Two of these carry the pump yoke of a floor jack, one from each side, while it swings 65 degrees at every stroke. The frame's side is 16 mm thick there and tapped M16 × 1.5 right through. The yoke stands 0.5 mm inside it, with a 12 mm reamed hole 45 mm deep, whose first 13.5 mm take the load: up to 6.5 kN across the axis. The yoke is already between the closed frame sides when this part goes in, so it can be reached only from outside, and it must not shake loose. That makes 40,000 a year, for use in damp garages.

Access from outside only, and no room for a nut inside, call for a bolt that is thread and pivot in one. It screws through the frame's side, and its plain end goes on into the yoke. That end is 11.8 mm across, so it passes the tapped hole and turns in the yoke with 0.2 mm of play.

The load acts about 7.3 mm from the frame: 6.5 × 7.3 = 47 N m, or 290 MPa in the pin. Class 8.8 yields at 640.

The thread is 19.5 mm long: 16 mm for the frame and 3.5 mm for a spring lock washer under the head. It therefore ends level with the frame's inner face and can't rub on the yoke. The pivot is 38 mm long and stops short of the hole's bottom. The head is a 24 mm hexagon. The bolt is cold headed, with a rolled thread, and zinc plated.

CAD program (FreeCAD, mm):

```python
"""Yoke bolt."""

import math

import FreeCAD as App
import Part
from FreeCAD import Vector

PLAY = 0.1  # off the pivot's radius, so 0.2 off its diameter
YOKE_PIN_D = 12
YOKE_PIN_L = 38
YOKE_BOLT_HEAD = (24, 10)
YOKE_THREAD_L = 19.5

pin, end = YOKE_PIN_D - 2 * PLAY, YOKE_THREAD_L + YOKE_PIN_L
af, head = YOKE_BOLT_HEAD

# The cone's seam lies at the middle of a flat, so that it splits no corner's chamfer
blank = Part.makeCone(af / 2, af / 2 + 1.6 * head, head, Vector(0, 0, -head))
blank.rotate(Vector(0, 0, 0), Vector(0, 0, 1), 90)

thread = Part.makeCylinder(8, YOKE_THREAD_L)
pivot = Part.makeCylinder(pin / 2, YOKE_PIN_L - 1, Vector(0, 0, YOKE_THREAD_L))
tip = Part.makeCone(pin / 2, 5, 1, Vector(0, 0, end - 1))

corner = af / 2 / math.cos(math.pi / 6)
points = [
    Vector(corner * math.cos(i * math.pi / 3), corner * math.sin(i * math.pi / 3), -head)
    for i in range(6)
]
hexagon = Part.Face(Part.makePolygon(points + points[:1]))

bolt = (
    hexagon.extrude(Vector(0, 0, head))
    .common(blank)
    .multiFuse([thread, pivot, tip])
)

result = bolt
Part.show(result)
```
